The moving table of a linear axis, 300 mm long to suit its stroke and at most 100 mm wide, bears 2,370 N or 500 N m on its top, 200 a year. Measured from the top face's centre, it rests on two belt clamps, 62.4 mm wide, 14 to 127.5 mm out each way (above the blocks' tops only 33.4 mm wide as far as 49 mm out), with pads 10 mm down and a 33 mm wide back 6.75 mm down; M6 screws at 79 and 119 mm, 26.5 off centre, go through the pads into runner blocks 63 mm wide, tops 21.5 mm down. Clamps and blocks slide 14 mm inward and 1 mm outward to tension the belt (32 mm wide, back 13.25 mm down, cords 14.5 mm down, 5,070 N), set from the ends with a straight key. Tooling needs M8 threads 37 off centre at 0, 40, 80, 90 and 120 mm each way and on a 45 mm square, and two M5 in one side, 20 apart.

Everything beneath this table slides, so its underside is a set of tracks. Two pockets 10 mm below the top rest on the clamps' pads, and a deeper relief clears the clamps' backs by 0.75 mm. Eight slots with 15 mm of travel let the M6 screws follow. Their heads sink 6 mm, leaving 4 mm ledges.

Two M6 threads in each end, level with the cords and 24 mm off centre, take set screws that push the clamps inward and carry the belt's pull.

The table is 24 mm thick, so its edges reach 2.5 mm below the blocks' tops. One skirt touches the blocks and squares the table; the other stands 0.3 mm clear, or blocks of uneven width would jam.

It is 90 mm wide, which leaves metal outside the pockets for the M8 rows, threaded 20 mm deep. It is milled from 6061-T6 flat bar, underside first, then anodised.

CAD program (FreeCAD, mm):

```python
"""Carriage. Its top face is on z = 0."""

import math
import FreeCAD as App
import Part
from FreeCAD import Vector

HEIGHT = 251
CARRIAGE_L = 300
LEAD = 0.5  # lead-in chamfer on the skirts' lower inner edges
EDGE, CORNER_R = 0.3, 0.5  # break on milled edges, and on an outline's corners
TAP_DRILL = {4: 3.3, 5: 4.2, 6: 5, 8: 6.8, 10: 8.5}
HEAD = 99
AXIS_Z = HEIGHT - HEAD / 2
BELT_PITCH = 10
TEETH = 22
PITCH_R = TEETH * BELT_PITCH / (2 * math.pi)
BLOCK_W = 63
BLOCK_L = 51
BLOCK_HOLES_X = 40
BLOCK_HOLES_Y = 53
BLOCK_X = 99  # from the carriage's middle
CARRIAGE_W, CARRIAGE_T, CARRIAGE_CHAMFER = 90, 24, 2.5
FURROW_W, FURROW_DEEP = 19, 2  # the centre groove
LOAD_X, LOAD_Y, LOAD_THREAD = [-120, -90, -80, -40, 0, 40, 80, 90, 120], 37, 20  # 18 x M8
MIDDLE_SQUARE = 45  # 4 x M8, as deep as the others
FLAG_PITCH, FLAG_DOWN, FLAG_THREAD = 20, 15, 15  # 2 x M5
TRAVEL, SLACK = 15, 1  # of the eight slots, and what is left of it outward, for a belt that comes short
LOCK_X = [BLOCK_X - BLOCK_HOLES_X / 2, BLOCK_X + BLOCK_HOLES_X / 2]
LOCK_SLOTS = [x + SLACK - TRAVEL / 2 for x in LOCK_X]
LOCK_HOLE, LOCK_SINK_W, LOCK_SINK = 6.4, 11.2, 6
SKIRT_DEEP, SKIRT_ROOM = 3, 0.3  # the runner blocks' reference faces lie on the front skirt, and the back skirt stands clear of them
SKIRT_W, SKIRT_Y = BLOCK_W + SKIRT_ROOM, SKIRT_ROOM / 2
CHANNEL_W, CHANNEL_DOWN = 34, 12  # the belt's way through the ends
RELIEF_L, RELIEF_R, RELIEF_DOWN = 264, 6.5, 6  # in the channel's roof, for the backs of the clamp plates
POCKET_DOWN = 10  # to the roof of the two pockets, which bears on the clamps' pads
CLAMP_R = 3.5
LUG_L = 2.9
LUG_PLAY = 0.1
SEAT_X = [BLOCK_X - BLOCK_L / 2 - LUG_PLAY, BLOCK_X + BLOCK_L / 2 + LUG_PLAY]
CLAMP_END = SEAT_X[1] + LUG_L
POCKET_X = [30.5, CLAMP_END + SLACK + 0.5]  # the walls of a clamp's pocket in the carriage
TENSION_Y = 24
TENSION_DOWN = HEIGHT - AXIS_Z - PITCH_R
SIDES = (-1, 1)


def bar(*points):
    """A prism over the carriage's whole length, from the (y, z) corners of its section."""
    corners = [Vector(-CARRIAGE_L / 2, y, z) for y, z in points]
    return Part.Face(Part.makePolygon(corners + corners[:1])).extrude(Vector(CARRIAGE_L, 0, 0))


def rounded_block(x, length, width, radius, top):
    """A block with round upright edges, centred on (x, 0), from z = top down through the carriage."""
    block = Part.makeBox(length, width, CARRIAGE_T, Vector(x - length / 2, -width / 2, top - CARRIAGE_T))
    upright = [e for e in block.Edges if abs(e.CenterOfMass.z - top + CARRIAGE_T / 2) < 1e-3]
    return block.makeFillet(radius, upright)


def slot(x, y, width, depth):
    """A slot along x, from the top face down."""
    a, r = TRAVEL / 2, width / 2
    outline = Part.Wire([
        Part.LineSegment(Vector(x - a, y - r, 0), Vector(x + a, y - r, 0)).toShape(),
        Part.Arc(Vector(x + a, y - r, 0), Vector(x + a + r, y, 0), Vector(x + a, y + r, 0)).toShape(),
        Part.LineSegment(Vector(x + a, y + r, 0), Vector(x - a, y + r, 0)).toShape(),
        Part.Arc(Vector(x - a, y + r, 0), Vector(x - a - r, y, 0), Vector(x - a, y - r, 0)).toShape(),
    ])
    return Part.Face(outline).extrude(Vector(0, 0, -depth))


slots = [(end * x, side * BLOCK_HOLES_Y / 2) for end in SIDES for x in LOCK_SLOTS for side in SIDES]

carriage = Part.makeBox(CARRIAGE_L, CARRIAGE_W, CARRIAGE_T, Vector(-CARRIAGE_L / 2, -CARRIAGE_W / 2, -CARRIAGE_T))
carriage = carriage.makeFillet(CORNER_R, [e for e in carriage.Edges if abs(e.CenterOfMass.z + CARRIAGE_T / 2) < 1e-3])
carriage = carriage.makeChamfer(EDGE, [e for e in carriage.Edges if abs(e.CenterOfMass.z + CARRIAGE_T / 2) > 1])

# long chamfers, centre groove, skirts and the belt's channel
for side in SIDES:
    y = side * CARRIAGE_W / 2
    carriage = carriage.cut(bar((y - CARRIAGE_CHAMFER, 0), (y, -CARRIAGE_CHAMFER), (y + CARRIAGE_CHAMFER, 0), (y, CARRIAGE_CHAMFER)))
carriage = carriage.cut(bar((-FURROW_W / 2, 0), (FURROW_DEEP - FURROW_W / 2, -FURROW_DEEP), (FURROW_W / 2 - FURROW_DEEP, -FURROW_DEEP), (FURROW_W / 2, 0)))
front, back = SKIRT_Y - SKIRT_W / 2, SKIRT_Y + SKIRT_W / 2
carriage = carriage.cut(bar(
    (front - LEAD, -CARRIAGE_T),
    (back + LEAD, -CARRIAGE_T),
    (back, LEAD - CARRIAGE_T),
    (back, SKIRT_DEEP - CARRIAGE_T),
    (front, SKIRT_DEEP - CARRIAGE_T),
    (front, LEAD - CARRIAGE_T),
))
carriage = carriage.cut(Part.makeBox(CARRIAGE_L, CHANNEL_W, CARRIAGE_T - CHANNEL_DOWN, Vector(-CARRIAGE_L / 2, -CHANNEL_W / 2, -CARRIAGE_T)))

for end in SIDES:
    carriage = carriage.cut(rounded_block(end * sum(POCKET_X) / 2, POCKET_X[1] - POCKET_X[0], BLOCK_W, CLAMP_R, -POCKET_DOWN))
carriage = carriage.cut(rounded_block(0, RELIEF_L, CHANNEL_W, RELIEF_R, -RELIEF_DOWN))
carriage = carriage.removeSplitter()

for width, depth in ((LOCK_SINK_W, LOCK_SINK), (LOCK_HOLE, POCKET_DOWN)):
    carriage = carriage.cut([slot(x, y, width, depth) for x, y in slots])

loads = [(x, side * LOAD_Y) for x in LOAD_X for side in SIDES]
loads += [(end * MIDDLE_SQUARE / 2, side * MIDDLE_SQUARE / 2) for end in SIDES for side in SIDES]
for radius, depth in ((8 / 2, LOAD_THREAD), (TAP_DRILL[8] / 2, CARRIAGE_T)):
    carriage = carriage.cut([Part.makeCylinder(radius, depth, Vector(x, y, 0), Vector(0, 0, -1)) for x, y in loads])

for radius, depth in ((5 / 2, FLAG_THREAD), (TAP_DRILL[5] / 2, CARRIAGE_W / 2)):
    carriage = carriage.cut([
        Part.makeCylinder(radius, depth, Vector(end * FLAG_PITCH / 2, -CARRIAGE_W / 2, -FLAG_DOWN), Vector(0, 1, 0))
        for end in SIDES
    ])

carriage = carriage.cut([
    Part.makeCylinder(6 / 2, CARRIAGE_L / 2 - POCKET_X[1], Vector(end * CARRIAGE_L / 2, side * TENSION_Y, -TENSION_DOWN), Vector(-end, 0, 0))
    for end in SIDES for side in SIDES
])

result = carriage.removeSplitter()
Part.show(result)
```
